One conductor in the switch joins the lower jaw of the upper fuse to the middle cable terminal. It lies on the unit's centre line and passes behind two other fuses. Current is 125 A: about 3.5 A/mm² along the run, up to 4.3 at the ends.

Heights count from the unit's lower end, depths from the board's face.

The jaw, 8 mm high, sits on the front face at depth 14, height 97.25. Its spring, 6 mm high and 10.8 mm wide inside, reaches round the conductor.

The terminal is a frame centred at height 60, 12 mm high and 10.4 mm wide inside. It is slipped on from below. An M6 screw bears on the conductor's front with about 3.9 kN and draws the frame forward, which squeezes the cable against the rear face. That face must be at depth 12.7 to leave room for a 10 mm bar.

Ribs support the rear at depth 12.7, just above the frame, and at depth 11, height 91.5. Phase walls stand 14 mm apart. 40,000 a year.

Jaw and terminal lie on one line, so this can be a nearly straight strip. At 12 x 3 mm it has 36 mm², 3.5 A/mm², and keeps 1 mm from the phase wall on either side.

Both ends have to be narrower. The terminal frame is 10.4 mm wide inside, so the tail is 9.8 mm: 29.4 mm² and 4.3 A/mm². The jaw's spring leaves 10.8 mm, so the pad there is 10 mm: 30 mm². The full width returns right above the frame. The tail reaches 2 mm below the frame, so the cable is pressed along the frame's whole height.

The terminal needs the strip's rear face at 12.7 mm and the jaw needs it at 11. A shallow slope, 1.7 mm over 7 mm of height, joins the two levels. Both lie on the base's ribs.

I choose hard ETP copper for its conductivity; the screw presses on it, but it need not spring. It is cut and bent in a progressive die and silvered after the jaw is welded on.

The model, in OpenSCAD:

```openscad
// Load track middle.

$fn = 96;

WIDTH = 49.5;
HEIGHT = 174.5;
HALF = WIDTH / 2;
UPPER_Z = 130;
UPPER_BLADE = 24;
CLIPS_APART = 57.5;
RIM_D = 56.5;
TRACK_T = 3;
TRACK_R = 2.4;
JAW_W = 8;
JAW_DROP = 10;
PAD = 10;
MID = UPPER_BLADE - JAW_DROP;
JAW_OUT = (CLIPS_APART + JAW_W) / 2;
MIDDLE_Z = 60;
FRAME_L = 12;
FRAME_T = 1.6;
MOUTH = 10.3;
TAIL = 9.8;
SKIN = 0.8;
FLOOR_D = SKIN + FRAME_T;
TAIL_D = FLOOR_D + MOUTH + TRACK_T / 2;

JAW_END = JAW_OUT + JAW_W / 2;
LOAD_MID = MID - TRACK_T / 2;
LOAD_MIDDLE = [
    [TAIL_D, MIDDLE_Z - FRAME_L / 2 - 2],
    [TAIL_D, 71],
    [LOAD_MID, 78],
    [LOAD_MID, UPPER_Z - CLIPS_APART / 2]
];
BEND_STEPS = 8;

function heading(a, b) = atan2(b.y - a.y, b.x - a.x);
function normal(angle) = [-sin(angle), cos(angle)];

// One side of a bent strip, left (s = 1) or right (s = -1) of its centre line.
function side(points, thick, radius, s) = [
    for (i = [0 : len(points) - 1])
        let (
            last = len(points) - 1,
            j = max(i, 1),
            k = min(i, last - 1),
            a = heading(points[j - 1], points[j]),
            b = heading(points[k], points[k + 1]),
            bend = sign(b - a) * (radius + thick / 2),
            mitre = (normal(a) + normal(b)) / (1 + normal(a) * normal(b)),
            centre = points[i] + bend * mitre,
            steps = a == b ? 0 : BEND_STEPS
        )
        for (step = [0 : steps])
            centre + (s * thick / 2 - bend) * normal(a + (b - a) * step / BEND_STEPS)
];

// A bent strip with its centre line in XY and its width along Z.
module strip(points, thick, radius, w0, w1) {
    left = side(points, thick, radius, 1);
    right = side(points, thick, radius, -1);
    translate([0, 0, w0])
        linear_extrude(w1 - w0)
            polygon(concat(left, [for (i = [len(right) - 1 : -1 : 0]) right[i]]));
}

module notch(d0, d1, z0, z1, w0, w1) {
    translate([d0, z0, min(w0, w1)])
        cube([d1 - d0, z1 - z0, abs(w1 - w0)]);
}

difference() {
    strip(LOAD_MIDDLE, TRACK_T, TRACK_R, -6, 6);
    for (s = [-1, 1]) {
        notch(0, RIM_D, 0, MIDDLE_Z + FRAME_L / 2 + 0.5, s * TAIL / 2, s * HALF);
        notch(0, RIM_D, UPPER_Z - JAW_END + 0.9, HEIGHT, s * PAD / 2, s * HALF);
    }
}
```
